- Shades a roof camera on a delivery robot and covers its tail and cable from rain and fingers.
- Datum: on the roof, at the centre of the camera's dome; x runs rearward.
- The camera looks forward. Its dome, 66 wide and 45 high, reaches from x = -48 to a flat back at x = 0. Behind the dome, its body is a half-ellipse 53 wide and 31.5 high, back to x = 70.
- Cable hole with a 15 mm grommet at x = 110, 14 to the left; it must stay covered.
- Roof: 2 mm aluminium, with 4.5 mm holes at x = 178, 14 either side. Screws come from below: 4.2 x 13 tapping screws.
- Room: 105 high, 100 wide, back to x = 200.
- Expect 50 N sideways from a branch or hand, at the top.
- Sun, frost and rain. 20 a year.

At 20 a year a mould wouldn't pay for a shape this curved, so the hood is printed in PA12 powder. It needs no supports inside the hollow, and the nylon holds tapping screws. Bare PA12 turns brittle in the sun over the years, so the hood gets a UV-resistant paint before it is fitted. Its tunnel and screw holes are masked, to keep their fit.

A half-elliptic tunnel, 54 wide and 32 high, fits over the camera body with 0.5 mm all round. It runs on to x = 150 and so covers the cable hole. Its front collar is 78 wide and 51 high; behind x = 38 the shell thins to 4 mm at the sides and 5 mm on top. An arched arm, 46 wide, rises to 90 mm and comes down to the rear foot.

The foot is solid from x = 160 to 196. Two 3.3 mm holes, 14 mm deep, take the 11 mm of screw that passes the roof. A 50 N push at the top makes 4.5 N m, or about 160 N on one screw at their 28 mm spacing. No screw shows outside.

A hood that began behind the dome would shade the camera's body but leave all 48 mm of the dome in the sun. So the collar's top, above z = 35, runs forward to x = -50 as a visor 4 mm thick, 2 mm clear of the dome, and the camera looks out under it. Seen from straight above, the visor covers 57 of the dome's 66 mm of width; a strip at the foot of each side stays in the sun.

Below the visor, the collar's front face stands at x = 1. At x = 0 it would touch the dome's flat back, with no gap for the tolerance of the print: 0.3% of the 178 mm from there to the screws is 0.5 mm.

The part in CadQuery (millimetres):

```python
"""Camera hood, in PA12 with a UV-resistant paint."""

import cadquery as cq

SIDES = (-1, 1)
HOOD_SCREWS = [(178, -14), (178, 14)]


def bore(d, z0, z1, origin, z_dir):
    """A cylinder from z0 to z1 along z_dir, to cut at origin."""
    plane = cq.Plane(origin=origin, xDir=(1, 0, 0), normal=z_dir)
    return cq.Workplane(plane).workplane(offset=z0).circle(d / 2).extrude(z1 - z0)


def vault(width, height, x0, x1):
    """Half an elliptic cylinder along x, lying on z = 0."""
    section = (
        cq.Sketch()
        .ellipse(width / 2, height)
        .push([(0, -height)])
        .rect(2 * width, 2 * height, mode="s")
        .reset()
    )
    return cq.Workplane("YZ", origin=(x0, 0, 0)).placeSketch(section).extrude(x1 - x0)


# (x, z) or (x, z, corner radius)
arm = [(18, 20), (42, 90, 62), (196, 90, 40), (196, 0), (160, 0), (160, 52, 8), (62, 52, 12), (52, 20)]
part = cq.Workplane("XZ").polyline([c[:2] for c in arm]).close().extrude(23, both=True)
for x, z, r in (c for c in arm if len(c) == 3):
    part = part.edges("|Y").edges(cq.selectors.NearestToPointSelector((x, 0, z))).fillet(r)
part = part.faces("|Y").edges().filter(lambda e: e.Center().z > 21).fillet(9)

part = part.union(vault(78, 51, -50, 38))
part = part.cut(vault(70, 47, -51, 1))  # 2 clear of the dome, and 1 behind its flat back
# ahead of x = 1, only the visor above z = 35 stays
part = part.cut(cq.Workplane("XY").box(52, 80, 36).translate((-25, 0, 17)))
part = part.union(vault(62, 37, 38, 165))
part = part.cut(vault(54, 32, 0, 150))

for s in SIDES:
    part = part.cut(bore(7, -1.5, 5, (14, s * 38, 11), (0, s, 0)))
    for x, z in ((46, 58), (84, 74)):
        part = part.cut(bore(5, -1.5, 5, (x, s * 23, z), (0, s, 0)))
    for x in (46, 140):
        part = part.cut(bore(7, -1.5, 5, (x, s * 27.5, 17), (0, 2 * s, 1)))
part = part.cut(cq.Workplane("XY").pushPoints(HOOD_SCREWS).circle(3.3 / 2).extrude(14))

result = part
```
